Carts and people pass both ends of our tool-holder rack. Design the guard they meet before they reach a cutter; one serves each end, so 1,000 a year.

All positions are from the floor at the front edge of the base, in the vertical plane of the rack's end post. Two steel fittings take the guard:

- The lower one has a level top, 44 mm up, 38 mm wide and 43 mm deep. A 6 mm vent hole sits 27 mm back.
- The upper one has a vertical face 35 mm wide, looking forward, 330 mm back. Its 6 mm vent hole is 1676 mm up.

Cutters come forward to 237 mm from the front edge, and those on the top tier rise to 1815 mm. The tools must stay visible from the side.

Someone may push sideways with 250 N at 900 mm height. Expect oil and coolant on the surface. Keep each guard under 2.5 kg.

A sheet panel would hide the tools, and in 2 mm steel it would weigh about 1632 × 303 × 2 mm × 7.85 g/cm³ = 7.8 kg. One bent tube weighs 2.2 kg and puts its upright leg almost 200 mm ahead of the nearest cutter.

The tube is S235, 25 × 2 mm. The push bends the leg with 250 × 856 × 776 / 1632 = 102 N m, and a section modulus of 770 mm³ makes that 132 MPa against a yield of 235. A 20 × 2 mm tube would reach about 220 MPa. The 25 mm diameter also leaves 5 mm for the weld on each side of the upper fitting's face.

The tube is drawn round a single bend of 60 mm radius, so the top corner needs no joint. Both ends are cut square and left open over the vent holes, which let gas out during welding and coating. Powder coat protects the outside.

Top-tier cutters still stand about 125 mm above the tube, and a hand can reach through behind it.

The part in OpenSCAD (millimetres):

```openscad
// Guard. The origin is the centre of the tube's lower end, 44 above the floor
// and 27 behind the front edge of the base; y points back and z up.

$fn = 192;

PLATE = 4;
BRACKET_T = 5;
HEIGHT = 1700;
POST_D = 200;
POST_Y = 435;
POST_FRONT = POST_Y - POST_D / 2;
RUNNER_H = 40;
POST_Z = RUNNER_H + PLATE;
TUBE_D = 25;
TUBE_WALL = 2;
GUARD_R = 60;
GUARD_Y = 27;
GUARD_DROP = 24;
GUARD_RISE = HEIGHT - GUARD_DROP - POST_Z;
GUARD_REACH = POST_FRONT - BRACKET_T - GUARD_Y;

eps = 0.01;

// Round bar along the guard's centre line, longer by extra at both ends
module bent_bar(r, extra = 0) {
    // upright
    translate([0, 0, -extra])
        cylinder(r = r, h = GUARD_RISE - GUARD_R + extra + eps);

    // bend
    translate([0, GUARD_R, GUARD_RISE - GUARD_R])
        rotate([90, 0, -90])
            rotate_extrude(angle = 90)
                translate([GUARD_R, 0])
                    circle(r = r);

    // arm
    translate([0, GUARD_R - eps, GUARD_RISE])
        rotate([-90, 0, 0])
            cylinder(r = r, h = GUARD_REACH - GUARD_R + extra + eps);
}

module guard() {
    difference() {
        bent_bar(TUBE_D / 2);
        bent_bar(TUBE_D / 2 - TUBE_WALL, extra = 1);
    }
}

guard();
```
